The upper deck of a small robot car covers its electronics, holds a panning sensor's servo and gives pupils a place to build on. Positions are in mm from the car's centre, y toward the rear.
- It rests on four pillars, tapped M3, at (±40, ±59).
- The servo's case, 20 by 40, is centred at (0, -34). Its lugs stand on posts 18 high, with screws on a 10 by 48 pattern, and its lowest 8.5 mm hangs below the deck's top face. A lead guard sticks out 3 mm at the front, near the bottom, and the servo goes in from above.
- A three-core lead with a plug 7.6 by 2.5 must pass down beside the servo.
- Add-ons of up to 0.3 kg are fixed with M3 screws wherever pupils like.
- It stays inside the wheels' outline, 170 by 200.
- 2,000 a year.

I cut the deck from 1.52 mm 5052 aluminium by laser, where forty extra holes cost seconds and no tool. At 150 by 183 mm it stays inside the wheels, and 19 mm corners are kind to hands.

The servo's opening is 20.5 by 41.5 mm. With its lead guard the servo is 43 mm long, so it cannot drop straight in; it is tilted, lead first, and swung level. A longer opening would cut into the lug screws' holes, which are only 1.5 mm from its ends.

A slot 57 by 5 mm near each long edge lets the sensor's plug through edgewise, on whichever side suits.

For add-ons there are 3.2 mm holes at a pitch of 8.3 mm: a slanting row of seven at each corner, three across the front and the back, and three outside each slot. The pattern is the same at both ends, so an add-on can move from front to rear.

The part in build123d (millimetres):

```python
"""Deck."""

from math import cos, radians, sin
from build123d import *

SHEET = 1.52
M3_CLEAR = 3.4
PANEL_R = 1
POST_X = 40
POST_Y = 59
DECK_W, DECK_L, DECK_R = 150, 183, 19
DECK_HOLE, DECK_PITCH, DECK_ROW_X, DECK_ROW_Y = 3.2, 8.3, 63, 80.5
SLANT_START, SLANT_ANGLE, SLANT_HOLES = (23, 85), 31, 7
DECK_SLOT_X, DECK_SLOT_Y, DECK_SLOT_L, DECK_SLOT_W = 47, -12, 57, 5
PAN_Y = -44
SERVO_L = 40
SERVO_NOSE = 10
LUG_PITCH = (10, 48)
SERVO_OPENING = (20.5, 41.5)
SERVO_MID = SERVO_L / 2 - SERVO_NOSE


def quad(x, y):
    """The four places that mirror (x, y) about both axes."""
    return [(sx * x, sy * y) for sy in (-1, 1) for sx in (-1, 1)]


step_x, step_y = DECK_PITCH * cos(radians(SLANT_ANGLE)), DECK_PITCH * sin(radians(SLANT_ANGLE))
with BuildPart() as deck:
    with BuildSketch():
        RectangleRounded(DECK_W, DECK_L, DECK_R)
        with GridLocations(DECK_PITCH, 2 * DECK_ROW_Y, 3, 2):  # the rear rows repeat the front ones
            Circle(DECK_HOLE / 2, mode=Mode.SUBTRACT)
        with GridLocations(2 * DECK_ROW_X, DECK_PITCH, 2, 3):
            Circle(DECK_HOLE / 2, mode=Mode.SUBTRACT)
        for k in range(SLANT_HOLES):
            with Locations(*quad(SLANT_START[0] + k * step_x, SLANT_START[1] - k * step_y)):
                Circle(DECK_HOLE / 2, mode=Mode.SUBTRACT)
        with Locations(*quad(POST_X, POST_Y)):
            Circle(M3_CLEAR / 2, mode=Mode.SUBTRACT)
        with Locations((-DECK_SLOT_X, DECK_SLOT_Y), (DECK_SLOT_X, DECK_SLOT_Y)):
            SlotOverall(DECK_SLOT_L, DECK_SLOT_W, rotation=90, mode=Mode.SUBTRACT)
        with Locations((0, PAN_Y + SERVO_MID)):
            RectangleRounded(*SERVO_OPENING, PANEL_R, mode=Mode.SUBTRACT)
            with GridLocations(*LUG_PITCH, 2, 2):
                Circle(M3_CLEAR / 2, mode=Mode.SUBTRACT)
    extrude(amount=SHEET)

result = deck.part
```
